A roller in a toggle clamp presses sideways on the flank of its slot, hardest near dead centre. The slot is cut in an aluminium housing half that the roller would soon dent, so an insert must take the load there.

Datum: the roller's line of travel, with zero at dead centre.
- Roller: hardened, 13 mm in diameter, 6 mm long. It travels from -2.5 mm (locked) to +23.7 mm (open). Load matters from -2.5 to about +15 mm.
- Slot flank: 6.55 mm from the line; the insert must lie flush with it.
- Housing half: 12.5 mm thick, outer side face 27.5 mm from the line. The roller occupies 1.55 to 7.55 mm above its inner face.
- An M5 low-head screw comes through that side, at +5 mm and 4.6 mm above the inner face.
- Load: 500 N at each lock, 2240 N at worst.
- 1200 a year, greased.

A 13 mm roller under 2240 N, with roughly 5.4 mm of line contact, presses at about 1500 MPa. The running face therefore has to be hard and smooth, while the screw thread should stay tough. 16MnCr5 allows both: the plate is milled, case-hardened 0.8 mm deep along the running face only, and ground there.

It is 22 mm long, from 6 mm behind dead centre to 16 mm ahead, which covers the loaded travel. The running face's ends have 0.5 mm chamfers.

At 10 mm high it supports the roller's whole length inside the 12.5 mm half. It is 14 mm deep, so the M5 thread and its drilling still end 3.6 mm under the running face.

The back corners have a 3.5 mm radius, to suit a milled pocket. The flat between them is 15 mm long, and would spread a central load to about 18 MPa on the aluminium. At dead centre, though, the roller stands 5 mm off the flat's middle, so with a slack screw the pressure peaks at about 60 MPa at the near end, which a heat-treated alloy still bears easily. In the locked position the roller stands right over that end. It presses the plate into its seat, but the screw must be tight to keep the plate from rocking.

The model, in build123d:

```python
"""Support plate. y = 0 is the face that the track roller runs on.

x = 0 is the screw's place, 5 mm ahead of dead centre; z = 0 lies 0.1 mm (SEAT_PLAY) above the housing half's inner face.
"""

from math import radians, tan
from build123d import *

EDGE, LEAD = 0.3, 0.5  # broken edges; lead-in chamfers
PITCH = {2.5: 0.45, 4: 0.7, 5: 0.8, 6: 1, 8: 1.25, 10: 1.5}
CORE = {2.5: 2.05, 4: 3.3, 5: 4.2, 6: 5, 8: 6.8}  # tap drills
SUPPORT_Z = 4.6
SUPPORT_L, SUPPORT_W, SUPPORT_T, SUPPORT_R, SUPPORT_THREAD = 22, 14, 10, 3.5, 8
SEAT_PLAY = 0.1


def half_section(points):
    """Half the section of a turned piece, from (diameter, z) points."""
    with BuildSketch(Plane.XZ, mode=Mode.PRIVATE) as half:
        Polygon(*[(d / 2, z) for d, z in points], align=None)
    return half.sketch


def drilled_depth(size, thread):
    return thread + 2 * PITCH[size]


def tapped(size, thread):
    """A blind tapped hole down from z = 0, with its lead-in, run-out and drill point."""
    core, deep = CORE[size], drilled_depth(size, thread)
    with BuildPart(mode=Mode.PRIVATE) as hole:
        revolve(half_section([(0, 0), (size + 2 * EDGE, 0), (size, -EDGE), (size, -thread), (core, -thread), (core, -deep),
                              (0, -deep - core / 2 * tan(radians(20)))]), Axis.Z)
    return hole.part


def facing(origin, way):
    return Plane(origin, z_dir=way).location


with BuildPart() as plate:
    with BuildSketch() as outline:
        Rectangle(SUPPORT_L, SUPPORT_W, align=(Align.CENTER, Align.MAX))
        fillet(outline.vertices().group_by(Axis.Y)[0], SUPPORT_R)
        chamfer(outline.vertices().group_by(Axis.Y)[-1], LEAD)
    extrude(amount=SUPPORT_T)
    with Locations(facing((0, -SUPPORT_W, SUPPORT_Z - SEAT_PLAY), (0, -1, 0))):
        add(tapped(5, SUPPORT_THREAD), mode=Mode.SUBTRACT)

result = plate.part
```
